- Insulates one side of a coil from its stator tooth, and from the neighbouring coil in the same slot, in a 200 V class motor.
- Datum: motor axis and tooth centre line. The tooth's flank lies 2.3 from the centre line, from shoe (15.8) to yoke (24.6), over a stack 55 long. The slot's middle lies 15° off. The slot's corners have a radius of 0.4; between the shoes it opens 2 wide into the bore, radius 14.5, in which the rotor turns.
- At each end a plastic cap continues the flank for 2 mm; a circuit board lies 6.1 beyond the stack.
- The coil, 2.7 thick at the side and 3.1 over the ends, is wound onto the fitted liner, so the way in must stay open until then.
- At least 1.5 mm from wire round the insulation to the stack.
- Two layers between phases in every slot, and a barrier between their end turns.
- Varnished and potted afterwards; winding up to 120 °C.
- 480,000 a year.

The liner has to be open for winding and closed afterwards, which suits a folded film better than a moulded sleeve. PET 0.2 thick is cut on a steel-rule die and creased hot, so it keeps its folds. It stands the 120 °C and costs less than polyimide.

In section it is a pouch: a lip, a leg along the shoe, a web on the tooth's flank, a leg along the yoke and a long flap. After winding the flap is folded over the coil onto the lip. Each coil then brings its own flap to the middle of the slot, which makes the two layers between phases.

The pouch is 58.6 long, so it stands 1.8 beyond the stack at each end and laps over the caps; that gives the 1.5 mm path. The flap has ears 9.5 wide that stand 4.3 out and part the end turns, still clear of the board.

The model, in OpenSCAD:

```openscad
// Slot liner. A pouch round one side of the coil. Its cuffs lap over the caps;
// its flap stands open for winding, is then folded on the lip, and parts the phases.

$fn = 96;

TEETH = 12;
SHEET = 0.5;
SHEETS = 110;
STACK = SHEET * SHEETS;
SECTOR = 180 / TEETH;
TOOTH_W = 4.6;
SHOE_BACK = 15.8;
YOKE_FACE = 24.6;
SLOT_R = 0.4;
LINER_T = 0.2;
LINER_END = 14.4;
LINER_CUFF = 1.8;
LINER_EAR = 4.3;
EAR_W = 9.5;

half = LINER_T / 2;
lip = 2 * LINER_T;
shoe = SHOE_BACK + half;
web = TOOTH_W / 2 + half;
yoke = YOKE_FACE - half;

// The point at x that lies that far short of the slot's middle.
function slot_side(x, gap) = [x, x * tan(SECTOR) - gap / cos(SECTOR)];

// The middle of the film: lip, shoe leg, web, yoke leg, flap.
liner_line = [
    slot_side(LINER_END, lip),
    slot_side(shoe, lip),
    [shoe, web],
    [yoke, web],
    slot_side(yoke, half),
    slot_side(LINER_END, half)
];

function unit(v) = v / norm(v);
function left(v) = [-v[1], v[0]];

// The arc round corner b, shifted to the left of the line by d.
function bend(a, b, c, r, d) =
    let (
        u = unit(b - a),
        v = unit(c - b),
        turn = atan2(left(u) * v, u * v),
        heading = atan2(u[1], u[0]),
        centre = b + (v - u) * r / sin(abs(turn)),
        steps = $fn / 4
    )
    [for (i = [0:steps])
        let (t = heading + turn * i / steps)
        centre + (d - sign(turn) * r) * [-sin(t), cos(t)]];

// One face of the film, at d to the left of the line p with corners of radius r.
function film_side(p, r, d) =
    let (n = len(p) - 1)
    concat(
        [p[0] + d * left(unit(p[1] - p[0]))],
        [for (i = [1:n - 1]) each bend(p[i - 1], p[i], p[i + 1], r, d)],
        [p[n] + d * left(unit(p[n] - p[n - 1]))]
    );

module film() {
    right_side = film_side(liner_line, SLOT_R - half, -half);
    left_side = film_side(liner_line, SLOT_R - half, half);
    polygon(concat(
        right_side,
        [for (i = [len(left_side) - 1:-1:0]) left_side[i]]
    ));
}

module liner() {
    linear_extrude(STACK + 2 * LINER_CUFF, center = true)
        film();

    // ears between the end turns
    linear_extrude(STACK + 2 * LINER_EAR, center = true)
        translate(slot_side(LINER_END, half))
            rotate(SECTOR)
                translate([0, -half])
                    square([EAR_W, LINER_T]);
}

liner();
```
